Four of these hold a box of up to 20 kg on a busway whose flange is 20 mm deep and may not be drilled; the box's 2 mm back plate stands 7 mm in front of the flange. The fitter works only from the front, through a slot in the back plate that is 6.6 mm wide and runs square to the flange's edge, its end centres 9 mm outside and 36 mm inside that edge, and an M6 bolt and an M6 wing screw come through it, the wing screw tightened by hand to 3 N·m, which gives about 2.5 kN. Each piece must slide in and clamp the flange, stay square while it does so, and clear the flange fully when slid out; it is used indoors, and 12,000 are made a year.

A C-shaped hook does this: one leg lies under the back plate, the other reaches behind the flange. At 12,000 a year it is stamped from 6 mm S235 in a progressive die, then drilled, tapped M6 twice and zinc plated.

The threads lie 10 and 36 mm inside the flange's edge. Two screws 26 mm apart in one slot keep the hanger from turning. The slot is 45 mm between end centres, which leaves 19 mm of travel, so the 17 mm hook clears the flange by 2 mm.

The wing screw presses the flange onto the hook and bends the web: 2,500 N x 20.5 mm / (40 x 6² / 6 mm³) = 213 MPa, just under the 235 MPa yield. Stock of 5 mm would see about 300 MPa.

The legs are 21 mm apart, 1 mm more than the flange. The 7.5 mm inside bends end level with the flange's edge, so the hook bears flat. An 8 mm hole between the threads serves the die's pilot and the plater's hook.

The part in CadQuery (millimetres):

```python
"""Hanger. Bolt and wing screw come from the front through one slot, which keeps it square. The wing screw presses the flange onto the hook."""

import cadquery as cq

BUS_H = 20
STANDOFF = 7
HANGER_T = 6
HANGER_W = 40
HANGER_R = 7.5
HANGER_H = STANDOFF + BUS_H + HANGER_T
CLAMP_Y, HOOK_Y, BOLT_Y = 10, 17, 36  # a hanger's wing screw, tip and bolt, inward from the flange's edge


def hanger_stamping():
    """A C that slides over the edge of the busway's flange; y points inward from that edge."""
    outer = HANGER_R + HANGER_T
    return (
        cq.Workplane("YZ")
        .moveTo(BOLT_Y + 9, 0)
        .lineTo(0, 0)
        .tangentArcPoint((-outer, -outer))
        .lineTo(-outer, outer - HANGER_H)
        .tangentArcPoint((outer, -outer))
        .lineTo(HOOK_Y, -HANGER_H)
        .lineTo(HOOK_Y, HANGER_T - HANGER_H)
        .lineTo(0, HANGER_T - HANGER_H)
        .tangentArcPoint((-HANGER_R, HANGER_R))
        .lineTo(-HANGER_R, -outer)
        .tangentArcPoint((HANGER_R, HANGER_R))
        .lineTo(BOLT_Y + 9, -HANGER_T)
        .close()
        .extrude(HANGER_W / 2, both=True)
        .copyWorkplane(cq.Workplane("XY"))
        .pushPoints([(0, (CLAMP_Y + BOLT_Y) / 2)])
        .hole(8, HANGER_T)  # for the die's pilot and the plater's hook
    )


result = (
    hanger_stamping()
    .copyWorkplane(cq.Workplane("XY"))
    .pushPoints([(0, CLAMP_Y), (0, BOLT_Y)])
    .hole(6, HANGER_T)  # tapped M6
)
```
